Removable walls on a hand wagon are held up by posts that plug into the chassis, two to each long wall. Datum is the lower edge of the wall's outer face: the wall is 12 mm plywood, 225 mm high, with 6.6 mm holes for M6 bolts 35 and 178 mm up, and the socket, 21 mm square inside and 44 mm deep, begins 2.5 mm below. The post must slide in and out by hand with about 1 mm of play, and must let the wall lie flat against it. A push of 150 N at one end of the wall's top edge puts up to 180 N on the nearer post. Sand and rain get into the sockets. 40,000 a year.

Square tube of 20 mm gives the 1 mm of play in the socket and cannot turn in it. It reaches 42 mm below the board, so about 39 mm is held and the end stays clear of the socket's lower end. Above, it runs 198 mm up the board, past the upper bolt.

The wall that touches the board has two 9 mm holes for M6 rivet nuts, countersunk to 10 mm so that the heads lie flush and the board sits flat. A 1.2 mm wall gives nothing to tap, and rivet nuts keep the outside free of nuts.

The weakest section is at the lower hole: 180 N × 190 mm = 34 Nm on about 350 mm³ gives 98 MPa, well below the yield of S355. The tube is sawn to 240 mm, drilled and powder coated.

CAD program (CadQuery, mm):

```python
"""Stake, lying along x, which runs up the wall. The origin is on the tube's axis;
the lower edge of the wall's outer face is at x = 0, z = 10."""

import cadquery as cq

STAKE = 20
STAKE_TUBE = (STAKE, STAKE, 1.2, 2)
STAKE_L = 240
STAKE_OUT = 42
BOLTS_X = (35, 178)
NUT_HOLE = 9
NUT_HEAD = 10


def square_tube(stock, start, end):
    w, h, wall, r = stock
    plane = cq.Workplane("YZ").workplane(offset=start)
    tube = plane.rect(w, h).extrude(end - start).edges("|X").fillet(r)
    bore = (
        plane.rect(w - 2 * wall, h - 2 * wall)
        .extrude(end - start, combine=False)
        .edges("|X")
        .fillet(r - wall)
    )
    return tube.cut(bore)


stake = (
    square_tube(STAKE_TUBE, -STAKE_OUT, STAKE_L - STAKE_OUT)
    .copyWorkplane(cq.Workplane("XY", origin=(0, 0, STAKE / 2)))
    .pushPoints([(x, 0) for x in BOLTS_X])
    .cskHole(NUT_HOLE, NUT_HEAD, 90, depth=STAKE / 2)
)

result = stake
```
